This hollow axle carries one mecanum wheel and takes its drive from a gearmotor shaft of 16 mm with a 5 mm key, 28 mm long. From the inboard end as zero, two ball bearings 25 × 47 × 12 sit at 4 to 16 mm and 38 to 50 mm, in a carrier that ends at 50 mm. The wheel's web lies against a face at 63 mm, with a 30 mm centring bore and six M6 screws on a 46 mm circle. The wheel's middle is at 60 mm and its radius 101.5 mm; it brings 1400 N upward, 690 N sideways at the floor, and up to 70 N m of torque. The shop makes 480 a year for indoor use.

Bending is worst at the outboard bearing: 1400 N × 16 mm + 690 N × 101.5 mm = 92 N m. A 25 mm shaft with a 16 mm bore has 1277 mm³, so it sees about 72 MPa, or 87 MPa with the full torque on top. At the keyway 2.2 mm of wall remains and the stress is higher, but still well below what the steel bears.

The key is the harder case. 70 N m at 8 mm radius is 8750 N on 28 × 2 mm, or 156 MPa. Carbon steel C45 bears that without hardening.

All the diameters share one axis, so it is turned, and the keyway is broached right through. The bearing seat is 25.01 mm for a light press. The outboard bearing stops on a 31 mm shoulder at 50 mm, and a circlip in a 23.9 mm groove holds the inboard one.

The wheel flange is 58 mm across and 10 mm thick, which gives the M6 screws their full depth of thread. A 29.96 mm pilot centres the wheel. The steel is blackened.

The model, in build123d:

```python
"""Wheel axle."""

from functools import cache
from build123d import *

GEAR_SHAFT = 16
GEAR_KEY = 5
CARRIER_LONG = 50
WHEEL_BEARING = (25, 47, 12)
WHEEL_BEARING_AT = (4, 38)
HUB_FACE = 63
HUB_PCD = 46
HUB_PILOT = 30
SLIDE_FIT = 0.02
PRESS_FIT = 0.01
DOWN = (Align.CENTER, Align.CENTER, Align.MAX)
CUT = Mode.SUBTRACT


def circle(r, count, z, start=0, turn=Location()):
    """Places on a bolt circle; `turn` turns each of them on its own spot."""
    return [Rot(0, 0, start + k * 360 / count) * Pos(r, 0, z) * turn for k in range(count)]


def holes(d, depth, places):
    """A hole at each place, against its z. Tapped holes are drawn at the thread's diameter."""
    with Locations(*places):
        Cylinder(d / 2, depth, align=DOWN, mode=CUT)


def block(x, y, z, mode=Mode.ADD):
    with Locations((sum(x) / 2, sum(y) / 2, sum(z) / 2)):
        Box(abs(x[1] - x[0]), abs(y[1] - y[0]), abs(z[1] - z[0]), mode=mode)


def outline(points, plane=Plane.XZ):
    """A closed polygon; on XZ it is the half section (r, z) of a round piece."""
    with BuildSketch(plane) as sketch:
        Polygon(*points, align=None)
    return sketch.sketch


def wheel_screws(z):
    return circle(HUB_PCD / 2, 6, z)


@cache
def make_wheel_axle():
    r, bore, clip, flange_z = WHEEL_BEARING[0] / 2 + PRESS_FIT / 2, GEAR_SHAFT / 2 + 0.01, WHEEL_BEARING_AT[0], HUB_FACE - 10
    with BuildPart() as axle:
        revolve(outline([(bore, 0), (r - 0.5, 0), (r, 0.5), (r, clip - 1.3), (11.95, clip - 1.3), (11.95, clip), (r, clip), (r, CARRIER_LONG), (15.5, CARRIER_LONG), (15.5, flange_z),
                         (29, flange_z), (29, HUB_FACE), (HUB_PILOT / 2 - SLIDE_FIT, HUB_FACE), (HUB_PILOT / 2 - SLIDE_FIT, HUB_FACE + 3.5), (HUB_PILOT / 2 - 0.5, HUB_FACE + 4), (bore, HUB_FACE + 4)]), Axis.Z)
        block((0, 10.3), (-GEAR_KEY / 2, GEAR_KEY / 2), (0, HUB_FACE + 4), CUT)  # keyway DIN 6885
        holes(6, 10, wheel_screws(HUB_FACE))
    return axle.part


result = make_wheel_axle()
```
